A six-rotor sprayer's hub needs a roof that holds the six arms from above and still lets the electronics out. Sizes in mm from the hub's centre, x along the skids.
- Arm clamps at 30° and every 60° on, 46 wide and 10 thick, at radii 78 and 124; M3 screws from above, 12 either side of the arm's line. A rotor lifts 82 N at radius 702.
- A circuit board of 124 diameter lies centrally below. It must come out with this plate in place.
- A cover over the middle is held by six M3 screws at radius 70, at 0° and every 60° on. Nobody can reach a nut from below.
- Antenna mast at x −101: one M4 screw, and two 2 mm pins at y ±4.7 that must hold its heading within 2°.
- Side walls facing 0° and every 60° on: 3 mm pegs, 121.6 out and 30 to either side.
- 12 mm lead grommets at (−84, −7) and (47, ±81).
- Yearly need: 60.

The board decides the middle: a 128 mm hatch passes it with 2 mm to spare all round. What remains is a ring that carries the clamps, so it has to be strong. The outer clamp sees 82 × 624 / 46 = 1.1 kN from one rotor. I choose 7075-T6 sheet, 2 mm thick, laser-cut.

The cover's screws need threads that stay put, and 2 mm of sheet is thin for tapping. Six 4.2 mm holes take self-clinching nuts, with 3.9 mm of metal left to the hatch's edge. The nuts must be the hardened kind, because 7075-T6 is too hard for ordinary ones to clinch in.

The mast's pins get 2.1 mm holes, laser-cut smaller and drilled out to size. Holes of 2.3 mm would have a play of 0.15 mm at 4.7 mm from the screw, which allows 1.8° of turn, but a laser can cut such a hole 0.1 mm too wide, and then the turn is 2.4°. That would miss the 2° asked by 0.4°. At 2.1 mm the play is 0.05 mm and the turn 0.6°. Even 0.1 mm too wide, the holes allow only 1.2°, and the foot still drops in.

The outside has six faces, 52 mm wide at 130 mm from the centre, so it covers the outer clamps.

CAD program (CadQuery, mm):

```python
"""Upper plate."""

import math
import cadquery as cq

sin, cos = (lambda degrees, f=f: f(math.radians(degrees)) for f in (math.sin, math.cos))
CLEAR = {3: 3.4, 4: 4.5, 5: 5.5}  # clearance holes of metric screws
CLINCH_HOLE = 4.2  # seat of a self-clinching M3 nut
SHEET = 2
ARM_ANGLES = [30 + 60 * k for k in range(6)]
HUB_R = 130
HUB_FACE = 52
HUB_CORNER = 4
HUB_SIDE = HUB_R * cos(30) + HUB_FACE / 2 * sin(30)
CLAMP_R = (78, 124)  # inner and outer clamp of each arm
PLATE_SCREW_PITCH = 24
BLOCK_T = 7
PEG_PITCH = 60
BLOCK_R = HUB_SIDE - 0.5 - BLOCK_T / 2
GROMMET_D = 12
RAIL_WAY = (-84, -7)
SENSOR_WAY = (47, 81)
SIGNAL_WAY = (47, -81)
UPPER_WAYS = [RAIL_WAY, SENSOR_WAY, SIGNAL_WAY]
HATCH_R = 64
COVER_SCREW_R = 70
MAST_X = -101
FOOT_PIN_R = 4.7
FOOT_PIN_HOLE = 2.1  # laser-cut smaller and drilled to size, to hold the mast's heading


def turned(x, y, angle):
    return x * cos(angle) - y * sin(angle), x * sin(angle) + y * cos(angle)


SIDE_ANGLES = [a - 30 for a in ARM_ANGLES]
PLATE_SCREWS = [(r, side * PLATE_SCREW_PITCH / 2) for r in CLAMP_R for side in (-1, 1)]
FOOT_PINS = [(MAST_X, -FOOT_PIN_R), (MAST_X, FOOT_PIN_R)]
COVER_SCREWS = [turned(COVER_SCREW_R, 0, a) for a in SIDE_ANGLES]


def hub_plate(thickness):
    """The outline, and the holes for the clamps' screws and the side walls' pegs."""
    return (
        cq.Workplane("XY")
        .polyline([turned(HUB_R, y, a) for a in ARM_ANGLES for y in (-HUB_FACE / 2, HUB_FACE / 2)])
        .close()
        .extrude(thickness)
        .edges("|Z")
        .fillet(HUB_CORNER)
        .faces(">Z")
        .workplane(origin=(0, 0, 0))
        .pushPoints([turned(*at, a) for a in ARM_ANGLES for at in PLATE_SCREWS])
        .hole(CLEAR[3])
        .pushPoints([turned(BLOCK_R, y, a) for a in SIDE_ANGLES for y in (-PEG_PITCH / 2, PEG_PITCH / 2)])
        .hole(CLEAR[3])
    )


result = (
    hub_plate(SHEET)
    .faces(">Z")
    .workplane(origin=(0, 0, 0))
    .pushPoints([(0, 0)])
    .hole(2 * HATCH_R)
    .pushPoints(COVER_SCREWS)
    .hole(CLINCH_HOLE)
    .pushPoints(UPPER_WAYS)
    .hole(GROMMET_D)
    .pushPoints([(MAST_X, 0)])
    .hole(CLEAR[4])
    .pushPoints(FOOT_PINS)
    .hole(FOOT_PIN_HOLE)
)
```
